Staff operate a serving robot on a 7 inch touch screen on the back of its rounded top, and the screen needs a surround that holds it and closes the gap to the robot's skin. From the centre of the screen's face, the screen is 186 × 112 mm with 10 mm corners and has four ears 9 mm behind the face, with holes 199 × 70 mm apart; the skin lies about 16 mm back in the middle, 31 mm at the screen's upper edge and 22 mm at its lower, and falls away some 10 mm more toward the screen's sides. Two ribs on the skin, inside the surround's upper and lower walls, take 2.9 mm tapping screws 40 mm either side of the middle and 9 mm back. It is wiped wet and leaned on, must come off for a screen change, no mould may exceed 250 mm, and 400 are needed a year.

This piece has screw bosses, a sharp opening and a back edge that follows a doubly curved skin. Injection moulding gives all three in one step, and at under 225 mm wide it keeps within the mould limit.

The face is 216 × 136 mm, wide enough to hide the ears. The opening leaves 1.1 mm round the screen, which sits flush, so a cloth finds no ledge. The screen goes in from behind, onto four bosses 6.5 mm high.

The 2.5 mm walls widen toward the skin, by about 3° at the sides and 12° to 15° above and below. That frees the piece from the mould and gives it a broad stance when someone leans on it. The mould parts on the skin's own shape, so the back edge fits without trimming.

The four fixing holes run across the mould's pull. Slides would cost more than a drilling jig at this number, so they are drilled. ABS stands up to knocks and wet wiping.

The model, in CadQuery:

```python
"""Screen bezel."""

from math import cos, hypot, radians, sin
import cadquery as cq

WALL = 2.5  # formed and moulded covers
CLEAR = {2: 2.4, 3: 3.4, 4: 4.5, 5: 5.5, 6: 6.6, 10: 11}  # clearance holes, ISO 273 medium
SEAM_Z = 1058  # the legs and the crown are formed apart
REAR_ROWS = [(480.5, 168, 167, 150, 40, 52), (495, 174, 172, 110, 37, 53), (510, 177, 176, 60, 33, 54), (523, 169, 179, 36, 29, 57),
             (536, 154, 181, 24, 25, 65), (552, 143, 184, 18, 22, 73), (580, 133, 188, 13, 18, 82), (625, 130, 192, 11, 16, 85),
             (700, 129, 197, 10, 16, 86), (790, 129, 199, 10, 16, 86), (900, 129, 199, 10, 16, 86), (985, 129, 195, 10, 16, 86), (SEAM_Z, 129, 185, 10, 16, 86)]
CROWN_ROWS = [(0, 130, 232, 10, 16, 86), (15, 129, 220, 10, 15, 86), (30, 128, 203, 10, 13, 86), (45, 127, 179, 10, 11, 86), (60, 126, 158, 10, 9, 86),
              (75, 125, 146, 10, 9, 86), (90, 125, 142, 10, 9, 86), (105, 125, 145, 10, 9, 86), (120, 125.5, 154, 10, 10, 86), (135, 126, 165, 10, 12, 86),
              (150, 127, 174, 10, 14, 86), (165, 128, 180, 10, 15, 86), (180, *REAR_ROWS[-1][1:])]
SIDE_DRAFT = 2.7
SCREEN_Y, SCREEN_Z, SCREEN_TILT, SCREEN_W, SCREEN_H = 177, 1134, 27, 186, 112
BEZEL_FACE, BEZEL_ROOT, BEZEL_DEEP = (108, 67, -69, 20, 14), (112, 82, -88, 30, 12), 70
SCREEN_EARS = (199, 70)
SCREEN_EAR_Z = -9
BEZEL_SCREW_X, BEZEL_SCREW_DEEP = 40, 9


def blended(rows, steps=3):
    """More rows between the given ones, on curves that never overshoot them."""
    rates = [[b - a for a, b in zip(p, q)] for p, q in zip(rows, rows[1:])]
    spans = [r[0] for r in rates]
    rates = [[v / r[0] for v in r] for r in rates]
    slopes = [[2 * p * q / (p + q) if p * q > 0 else 0 for p, q in zip(a, b)] for a, b in zip(rates, rates[1:])]
    slopes = [[2 * r - s for r, s in zip(rates[0], slopes[0])], *slopes, [2 * r - s for r, s in zip(rates[-1], slopes[-1])]]
    return [[(1 + 2 * t) * (1 - t) ** 2 * a + t * (1 - t) ** 2 * h * p + t * t * (3 - 2 * t) * b + t * t * (t - 1) * h * q
             for a, b, p, q in zip(rows[k], rows[k + 1], slopes[k], slopes[k + 1])]
            for k, h in enumerate(spans) for t in (i / steps for i in range(steps))] + [rows[-1]]


def arch_section(width, reach, edge, start, end, stop):
    """Ends and middles (across, outward) of five tangent arcs: side, edge, face, edge, side. The sides end at stop from the middle."""
    a, b, c = radians(start), radians(end), radians(90 - SIDE_DRAFT)
    across, deep = width - edge * (sin(b) - sin(a)), reach - edge * (cos(a) - cos(b))
    both = sin(a) * (cos(b) - cos(c)) - (1 - cos(a)) * (sin(c) - sin(b))
    face = (across * (cos(b) - cos(c)) - deep * (sin(c) - sin(b))) / both
    side = (deep * sin(a) - across * (1 - cos(a))) / both
    c -= stop / side
    half, last = [(0, reach)], 0
    for radius, turn in ((face, a / 1), (edge, (a + b) / 2), (edge, b), (side, (b + c) / 2), (side, c)):
        x, out = half[-1]
        half.append((x + radius * (sin(turn) - sin(last)), out + radius * (cos(turn) - cos(last))))
        last = turn
    return [(-x, out) for x, out in half[:0:-1]] + half


def arch_body(which):
    """The rear leg or the crown as a solid."""
    crown = which == "crown"
    sections = []
    for at, *sizes in blended(CROWN_ROWS if crown else REAR_ROWS):
        swing = radians(at if crown else 180)
        origin, out = cq.Vector(0, 0, SEAM_Z if crown else at), cq.Vector(0, -cos(swing), sin(swing))
        points = [origin + cq.Vector(x, 0, 0) + out * d for x, d in arch_section(*sizes, 30 if crown else -1)]
        arcs = [cq.Edge.makeThreePointArc(*points[i:i + 3]) for i in range(0, 10, 2)]
        sections.append(cq.Wire.assembleEdges([*arcs, cq.Edge.makeLine(points[-1], points[0])]))
    return cq.Solid.makeLoft(sections)


SCREEN_PLANE = cq.Plane(
    origin=(0, SCREEN_Y, SCREEN_Z),
    xDir=(-1, 0, 0),
    normal=(0, cos(radians(SCREEN_TILT)), sin(radians(SCREEN_TILT))),
)


def pod_body(face, root, deep, wall=0.0):
    """A raised surround that widens from its face at z = 0 down to its root; with a wall, the room inside."""
    sections = []
    for z in (wall, deep + wall):
        sizes = [a + (b - a) * z / deep for a, b in zip(face, root)]
        x, top, low = (v - wall * hypot(1, (b - a) / deep) * (1 if v > 0 else -1) for v, a, b in zip(sizes[:3], face, root))
        upper, lower = sizes[3] - wall, sizes[4] - wall
        outline = (
            cq.Sketch()
            .push([(0, (top + low) / 2)])
            .rect(2 * x, top - low)
            .reset()
            .vertices(">Y")
            .fillet(upper)
            .reset()
            .vertices("<Y")
            .fillet(lower)
            .reset()
        )
        sections.append(outline.moved(cq.Location((0, 0, -z))))
    return cq.Workplane("XY").placeSketch(*sections).loft(ruled=True).faces(">Z").edges().fillet(4 - wall)


def screw_boss(height):
    """A drafted boss for a 2.9 mm tapping screw, with its mouth at z = 0."""
    return (
        cq.Workplane("XZ")
        .polyline([(1.2, 0), (3, 0), (3.2, height), (0, height), (0, height - 0.5), (1.1, height - 0.5)])
        .close()
        .revolve(360, (0, 0), (0, 1))
    )


def bezel_moulding():
    boss = screw_boss(-SCREEN_EAR_Z - 1).val()
    window = cq.Workplane("XY").box(SCREEN_W + 2.2, SCREEN_H + 2.2, 4 * WALL).edges("|Z").fillet(11.1)
    bosses = (
        cq.Workplane("XY", origin=(0, 0, SCREEN_EAR_Z))
        .rarray(*SCREEN_EARS, 2, 2)
        .eachpoint(lambda loc: boss.moved(loc))
    )
    bezel = (
        pod_body(BEZEL_FACE, BEZEL_ROOT, BEZEL_DEEP)
        .cut(pod_body(BEZEL_FACE, BEZEL_ROOT, BEZEL_DEEP, WALL))
        .cut(window)
        .union(bosses)
    )
    # The arch's skin as a pod sees it
    for which in ("rear", "crown"):
        bezel = bezel.cut(cq.Workplane(obj=arch_body(which).moved(SCREEN_PLANE.location.inverse)))
    return bezel


def bezel_wall(edge):
    """The outside of the bezel's upper (1) or lower (2) wall, level with its screws."""
    face, slope = BEZEL_FACE[edge], (BEZEL_ROOT[edge] - BEZEL_FACE[edge]) / BEZEL_DEEP
    return cq.Plane(
        origin=(0, face + slope * BEZEL_SCREW_DEEP, -BEZEL_SCREW_DEEP),
        xDir=(1, 0, 0),
        normal=(0, face / abs(face), abs(slope)),
    )


CHIN, BEZEL_SCREWS = bezel_wall(2), [(-BEZEL_SCREW_X, 0), (BEZEL_SCREW_X, 0)]
BROW = bezel_wall(1)  # it has two screws as well

bezel = bezel_moulding()
for wall in (CHIN, BROW):
    bezel = bezel.cut(
        cq.Workplane(wall)
        .workplane(offset=1)
        .pushPoints(BEZEL_SCREWS)
        .circle(CLEAR[3] / 2)
        .extrude(-2 * WALL)
    )

result = bezel
```
